- Front frame of a robot's touch screen; it holds the display.
- Datum: centre of the front face; depths run backward.
- Display: glass 232 × 152 × 6 mm, lit area 217 × 136 mm, centred. It is glued in from behind.
- Housing behind: outline 258 × 174 mm with 10 mm corners, meeting this frame 7 mm deep. Its inner face is 11.5 mm deep, with 3.3 mm holes at x ±123, y ±70 for 2.9 × 9.5 mm tapping screws through its 2.5 mm wall.
- A column 240 mm wide stands behind the housing; a straight driver must pass it.
- A hand pushes with 100 N square on the glass. Fingers must reach the edge of the picture.
- Cleaned with a damp cloth. 1,500 a year.

The push tries to part the glass from the frame, so the glued border counts. The window is 218 × 137 mm, half a millimetre clear of the picture all round. That leaves a land about 7 mm wide, or 5,400 mm², and 100 N loads the glue with only 0.02 MPa.

ABS is moulded with a 2.5 mm wall, parted at the back edge, where the line meets the housing. The window's edge is bevelled by 20°, so a finger reaches the outermost pixels and a cloth leaves no dirt. Short ribs behind the face centre the glass with 0.25 mm to spare on each side while the glue sets.

Four bosses reach back to the housing's inner face, so the screws pull solid against solid. They stand outside the glass, close to the side walls, where a driver clears the column. At 5.6 mm they are slim, and a rib ties each to the wall. Their pilot holes stop 2 mm short of the front.

CAD program (FreeCAD, mm):

```python
"""Screen bezel."""

import math
import FreeCAD as App
import Part
from FreeCAD import Vector

DRAFT = 0.6  # bosses, ribs and cut edges
SCREEN = (258, 174)
SCREEN_VIEW = (217, 136)  # lit area of a 10.1 inch 16:10 panel
GLASS = (232, 152, 6)  # the panel with its touch glass
SCREEN_CORNER = 10
SCREEN_WALL = 2.5
SCREEN_STEPS = (7, 14, 49)  # depths of this frame's back edge and of the housing's outer face; the third is not used here
SCREEN_SCREWS = (246, 140)  # wider apart than the column, so that a straight driver passes it
BEZEL_BOSS = 5.6
PILOT = 2.3
SIDES = (-1, 1)
SKY = Vector(0, 0, 1)


def tan(degrees):
    return math.tan(math.radians(degrees))


def peg(at, way, d, length, draft):
    """A round body that starts d across at a point and widens by its draft."""
    return Part.makeCone(d / 2, d / 2 + length * tan(draft), length, at, way)


def prism(points, way):
    """A flat outline through points, drawn out along a vector."""
    return Part.Face(Part.makePolygon(points + points[:1])).extrude(way)


def rounded(width, height, radius, z, length, taper, round_end=0):
    """A round-cornered block standing on z, narrowing by taper, with a rounded far edge."""
    end = radius - length * tan(taper)
    top = z + length
    x, y = width / 2 - radius, height / 2 - radius  # centres of the corners
    along = prism([Vector(-x - radius, -y, z), Vector(x + radius, -y, z),
                   Vector(x + end, -y, top), Vector(-x - end, -y, top)], Vector(0, 2 * y, 0))
    across = prism([Vector(-x, -y - radius, z), Vector(-x, y + radius, z),
                    Vector(-x, y + end, top), Vector(-x, -y - end, top)], Vector(2 * x, 0, 0))
    quarter = Part.makeCone(radius, end, length, Vector(0, 0, 0), SKY, 90)
    rounds = [quarter.rotated(Vector(0, 0, 0), SKY, angle).translated(Vector(i * x, k * y, z))
              for i, k, angle in ((1, 1, 0), (-1, 1, 90), (-1, -1, 180), (1, -1, 270))]
    body = along.multiFuse([across] + rounds).removeSplitter()
    if round_end:
        body = body.makeFillet(round_end, [e for e in body.Edges if e.CenterOfMass.z > top - 0.01])
    return body


def pilot(tip, way, length):
    return peg(tip, way, PILOT, length, -DRAFT)


def rib(a, b, root, height, thick):
    """A drafted rib between two points of the plan, hanging from z = root."""
    start = Vector(a[0], a[1], root)
    run = Vector(b[0], b[1], root) - start
    side = SKY.cross(run).normalize()
    tip = thick / 2 - height * tan(DRAFT)
    section = [(thick / 2, 1), (tip, -height), (-tip, -height), (-thick / 2, 1)]
    return prism([start + side * u + SKY * v for u, v in section], run)


def corners(size, at=(0, 0)):
    return [(at[0] + i * size[0] / 2, at[1] + k * size[1] / 2) for i in SIDES for k in SIDES]


def screen_pan(z, depth, inset=0):
    return rounded(SCREEN[0] - 2 * inset, SCREEN[1] - 2 * inset, SCREEN_CORNER - inset, z, depth - inset, 5, 3 - inset)


def screen_window():
    """Half a millimetre clear of the lit area all round, and bevelled for the finger."""
    return rounded(SCREEN_VIEW[0] + 1, SCREEN_VIEW[1] + 1, 1, -SCREEN_WALL, SCREEN_WALL, -20)


def glass_rib(x, y, width, height, length=3, taper=2):
    """A tapered block hanging from the inside of the front wall."""
    wires = []
    for z, inset in ((-SCREEN_WALL, 0), (-SCREEN_WALL - length, length * tan(taper))):
        u, v = width / 2 - inset, height / 2 - inset
        points = [Vector(x - u, y - v, z), Vector(x + u, y - v, z), Vector(x + u, y + v, z), Vector(x - u, y + v, z)]
        wires.append(Part.makePolygon(points + points[:1]))
    return Part.makeLoft(wires, True, True)


lip, back, _ = SCREEN_STEPS
tips = [Vector(x, y, SCREEN_WALL - back) for x, y in corners(SCREEN_SCREWS)]

bezel = screen_pan(-lip, lip)
bezel = bezel.cut(screen_pan(-lip, lip, SCREEN_WALL)).cut(screen_window())

# ribs that centre the glass
added = [glass_rib(x, y, 1.5, 20) for x, y in corners((GLASS[0] + 2, 80))]
added += [glass_rib(x, y, 20, 1.5) for x, y in corners((140, GLASS[1] + 2))]

added += [peg(p, SKY, BEZEL_BOSS, -1 - p.z, DRAFT) for p in tips]
added += [rib((p.x, p.y), (math.copysign(SCREEN[0] / 2 - 1.5, p.x), p.y), -SCREEN_WALL, lip - SCREEN_WALL, BEZEL_BOSS - 0.4) for p in tips]
bezel = bezel.multiFuse(added).removeSplitter()

for p in tips:
    bezel = bezel.cut(pilot(p, SKY, -2 - p.z))

result = bezel
Part.show(result)
```
